Four uprights carry the lamps and ballasts of a disinfection robot. One piece should serve all four corners, 80 a year, and fittings will be moved during the robot's life.

Heights are from the foot.
- The foot stands on a rail 40 mm wide. An M8 screw comes up through it and stands out 21.7 mm.
- The frame's top is at 1,580. There an M8 screw crosses the upright, 20 mm down, and goes into the end of a 40 mm rail.
- Cross rails meet it with their tops at 420 and 1,580, held by plates with M8 screws.
- Lamp panels bolt on with M8 at heights between 190 and 1,510, and a ballast panel at 910 and 1,365.
- A 100 N push acts 1,140 mm up, across the frame, whose uprights are 330 mm apart in that direction.

Fittings that move, at many heights and on several faces, ask for slots rather than holes. I saw the post from 40 × 40 slotted profile in 6063, 1,580 mm long. Any M8 slot nut then finds its height, and one piece fits every corner.

Only the ends need work. At the foot the core is tapped M8, 28 deep, so the 21.7 mm of screw never bottoms. The push makes 100 × 1.14 = 114 N m; over 330 mm and two posts, that pulls each foot screw with about 170 N, which is little for an M8 with that much thread.

At the head an 8.5 mm hole passes straight through, 20 mm from the end, so a long screw clamps plate, post and top rail together. The head stays open, and its edges are broken 0.3 mm because hands reach it. The profile is anodised.

CAD program (build123d, mm):

```python
"""Post."""

import functools
from build123d import *

X, Y, Z = Vector(1, 0, 0), Vector(0, 1, 0), Vector(0, 0, 1)
CUT = Mode.SUBTRACT
DECK = 320
EDGE_DEBURR = 0.3
PROFILE, SLOT_W, SLOT_LIP, SLOT_DEPTH, CORE_D = 40, 8.2, 4.3, 12.5, 6.8
FACE = PROFILE / 2
TOWER_TOP = 1940
POST_FOOT = DECK + PROFILE
POST_L = TOWER_TOP - POST_FOOT
FRAME_HOLE = 8.5


def frame(origin, z=Z, x=None):
    """A plane through origin that looks along z."""
    z = Vector(z)
    return Plane(Vector(origin), x_dir=x if x is not None else (Y if abs(z.X) > 0.9 else X), z_dir=z)


def at(origin, z=Z, x=None):
    return frame(origin, z, x).location


def rods(points, way, diameter, length, mode=Mode.ADD):
    """Round bosses that start at points and run along way."""
    with Locations(*(at(point, way) for point in points)):
        Cylinder(diameter / 2, length, align=(Align.CENTER, Align.CENTER, Align.MIN), mode=mode)


def holes(points, way, diameter, depth):
    rods(points, way, diameter, depth, CUT)


def quarter_turns(points):
    return [[(u * c - v * s, u * s + v * c) for u, v in points] for c, s in ((1, 0), (0, 1), (-1, 0), (0, -1))]


SLOT_HALF = [(FACE, SLOT_W / 2 + 0.8), (FACE - 0.8, SLOT_W / 2), (FACE - SLOT_LIP, SLOT_W / 2), (FACE - SLOT_LIP, 10.2), (12, 10.2), (FACE - SLOT_DEPTH, 5.7)]
PROFILE_CORNER_R, PROFILE_VOID = 3, [(12.2, 12.2), (18, 12.2), (18, 17), (17, 18), (12.2, 18)]
PROFILE_OUTLINE = [p for side in quarter_turns([*((u, -v) for u, v in SLOT_HALF), *SLOT_HALF[::-1], (FACE, FACE)]) for p in side]


@functools.cache
def profile_section():
    with BuildSketch(mode=Mode.PRIVATE) as section:
        Polygon(*PROFILE_OUTLINE, align=None)
        fillet([v for v in section.vertices() if min(abs(v.X), abs(v.Y)) > FACE - 0.1], PROFILE_CORNER_R)
        Circle(CORE_D / 2, mode=CUT)
        for void in quarter_turns(PROFILE_VOID):
            Polygon(*void, align=None, mode=CUT)
    return section.sketch


CORE_THREAD = 28

with BuildPart() as post:
    extrude(profile_section(), POST_L)
    chamfer(post.edges().group_by(Axis.Z)[-1], EDGE_DEBURR)
    holes([(0, 0, 0)], Z, 8, CORE_THREAD)
    holes([(0, -FACE, POST_L - FACE)], Y, FRAME_HOLE, PROFILE)

result = post.part
```
